A lifting rig of 300 kg stands on four corner legs. Each starts as an upright steel angle; this part carries on from there, outward and down to the foot.

Datum: the knee, where the upright's inside corner line ends.
- Upright: a right angle with flanges 112 mm wide and 6.35 mm thick, open toward the rig's axis. Its lower edge needs a face to join.
- Foot plate: level, its top 259 mm below the knee. The leg's corner line lands 99 mm further out, a lean of 21°. The plate is a triangle with its point outward, about 127 mm across the back and 65 mm deep, with rounded corners.
- Brace: a 9.5 mm plate on the centre line. It comes from the rig's middle and meets the leg's inside 22 to 62 mm below the knee.
- Load: 3 kN upward, the whole rig set down on one foot. Expect knocks, mud and rain.
- 100 a year.

The leg has to continue a right angle, so it is one itself: S235 sheet of 6.35 mm, laser-cut and bent once, then welded and painted with the frame.

Its upper end runs 90 mm past the knee, behind the upright, whose lower edge then lies on the leg's outer faces and can be fillet-welded there. The brace fits into the bend.

The flanges are 112 mm wide down to 70 mm below the knee, then taper to 80 mm. At the foot a 112 mm flange would reach 79 mm to each side, beyond the plate's 64; one of 80 mm reaches 57 and leaves room for the weld. The lower edges are cut on a slant, so that they sit level at 21°.

Between brace and foot the lever is 197 × tan 21° = 76 mm. 3 kN × 76 mm over about 15,900 mm³ is 14 MPa, so the thickness serves welding and knocks more than strength.

CAD program (build123d, mm):

```python
"""Splayed leg. The origin is the knee; x points outward, and z runs up the leg's outer corner line, which leans 21° once fitted."""

import math
from build123d import *

THIN = 3.04
SHEET = 4.76
PLATE = 6.35
POST_T = 7.94
BEND_R = {THIN: 4, SHEET: 6, PLATE: 8, POST_T: 10}
LEG_FLANGE = 112
FOOT_FLANGE = 80
KNEE_Z, FOOT_Z, SPLAY = -235, -500, 21
LEG_OVERLAP = 90


def sin(a):
    return math.sin(math.radians(a))


def cos(a):
    return math.cos(math.radians(a))


def tan(a):
    return math.tan(math.radians(a))


ROOT2 = math.sqrt(2)


def outline(corners):
    """A face from corners (x, y) or (x, y, radius)."""
    points, ends, edges = [Vector(*c[:2]) for c in corners], [], []
    for k, (p, c) in enumerate(zip(points, corners)):
        a, b = (points[k - 1] - p).normalized(), (points[(k + 1) % len(points)] - p).normalized()
        r, half = c[2] if len(c) > 2 else 0, a.get_angle(b) / 2
        ends.append((p + a * (r / tan(half)), p + (a + b).normalized() * (r / sin(half) - r), p + b * (r / tan(half))) if r else (p, None, p))
    for (first, middle, last), following in zip(ends, ends[1:] + ends[:1]):
        if middle is not None:
            edges.append(Edge.make_three_point_arc(first, middle, last))
        if (following[0] - last).length > 1e-6:
            edges.append(Edge.make_line(last, following[0]))
    face = Face(Wire(edges))
    return face if face.normal_at().Z > 0 else -face


def folded(line, t):
    """The section of sheet that is bent along line, and lies on its left."""
    points, r = [Vector(*p) for p in line], BEND_R[t]
    ways = [(b - a).normalized() for a, b in zip(points, points[1:])]
    near, far = [], []
    for p, a, b in zip(points, ways[:1] + ways, ways + ways[-1:]):
        q, turn = p + Vector(-a.Y - b.Y, a.X + b.X) * (t / (1 + a.dot(b))), a.cross(b).Z
        radii = (0, 0) if abs(turn) < 1e-9 else (r + t, r) if turn > 0 else (r, r + t)
        near.append((p.X, p.Y, radii[0]))
        far.append((q.X, q.Y, radii[1]))
    return outline(near + far[::-1])


ANGLE_R = BEND_R[PLATE] + PLATE


def bent_angle(flange):
    """A right angle with its ridge on z; flange: corners (distance from the bend, z), the first and last at the bend."""
    with BuildPart() as part:
        with BuildSketch(Plane((-ANGLE_R / ROOT2, ANGLE_R / ROOT2, 0), x_dir=(-1, 1, 0), z_dir=(1, 1, 0))):
            add(outline(flange))
        extrude(amount=-PLATE)
        mirror(about=Plane.XZ)
        with BuildSketch(Plane.XY.offset(flange[0][1])):
            add(folded([(-ANGLE_R / ROOT2, -ANGLE_R / ROOT2), (0, 0), (-ANGLE_R / ROOT2, ANGLE_R / ROOT2)], PLATE))
        extrude(amount=flange[-1][1] - flange[0][1])
    return part.part


def leg_end(s):
    """Where the splayed leg meets its level foot plate, s from the bend."""
    return (FOOT_Z + PLATE - KNEE_Z + (PLATE * ROOT2 + (s + BEND_R[PLATE]) / ROOT2) * sin(SPLAY)) / cos(SPLAY)


wide, narrow = LEG_FLANGE - ANGLE_R, FOOT_FLANGE - ANGLE_R

result = bent_angle([(0, leg_end(0)), (narrow, leg_end(narrow)), (wide, -70), (wide, LEG_OVERLAP, 6), (0, LEG_OVERLAP)])
```
